Please design the piece that closes the open rear of the connector box on a robot's base and carries its four removable panels. Sizes are in mm, from the floor and the robot's centre line.

The box is welded from steel sheet, 3 mm thick but 8 at its two ends. Its opening runs 305 to each side and from 5 to 210 high. Two upright dividers, 3 thick, end at your piece at 0 and at 150 to one side, and must be closed against it.

The panels are 148 wide and 192 high, centred at ±75 and ±225 and 108 high. Each lies on a rubber seal and has four M6 screws at ±60 and ±88 from its centre, which reach 6.4 past the seal. Parts behind a panel reach 60 sideways and 75 up and down from its centre. Loads are hand forces on plugs. Water may splash the outside. We need 1,000 a year.

The frame has to give four flat sealing faces and sixteen threads, and join the box without leaks. It is one flat plate of S235, laser-cut and welded to the box and its dividers. One plate keeps all four panels in one plane.

It is 6 mm thick, which gives the M6 screws six turns of thread without weld nuts. The outline is 610 x 207, and its top edge stands 2 above the opening, which leaves a ledge for the weld.

Each window is 132 x 158 with 8 mm corners. That clears the parts behind by 6 sideways and 4 up and down. Between windows stand bars 18 wide: 8 for each panel's seal and 2 for the gap between panels. Two of these bars also back the dividers. Above and below a window the screws sit 9 from its edge, which leaves 6 of metal beside the thread.

CAD program (CadQuery, mm):

```python
"""Box frame."""

import math
import cadquery as cq


def four(x, y):
    return [(x, y), (-x, y), (-x, -y), (x, -y)]


BASE_HALF = 305
BOX_BOTTOM = 5
BOX_TOP = 250
BOX_DEPTH = 105
BOX_ROOF = 82
BOX_SLOPE = 60
BOX_EAVE = BOX_TOP - (BOX_DEPTH - BOX_ROOF) * math.tan(math.radians(BOX_SLOPE))
PANEL_PITCH = 150
PANEL_Z = 108
PANEL_SCREWS = four(60, 88)
FRAME_T = 6
PANELS = [((k - 1.5) * PANEL_PITCH, PANEL_Z) for k in range(4)]

windows = (
    cq.Workplane("XY")
    .pushPoints(PANELS)
    .rect(2 * 66, 2 * 79)
    .extrude(FRAME_T)
    .edges("|Z")
    .fillet(8)
)

result = (
    cq.Workplane("XY", origin=(0, BOX_BOTTOM, 0))
    .box(2 * BASE_HALF, round(BOX_EAVE) + 2 - BOX_BOTTOM, FRAME_T, centered=(True, False, False))
    .edges("|Z")
    .fillet(2)
    .cut(windows)
    .faces(">Z")
    .workplane(origin=(0, 0, FRAME_T))
    .pushPoints([(px + x, py + y) for px, py in PANELS for x, y in PANEL_SCREWS])
    .hole(6)
)
```
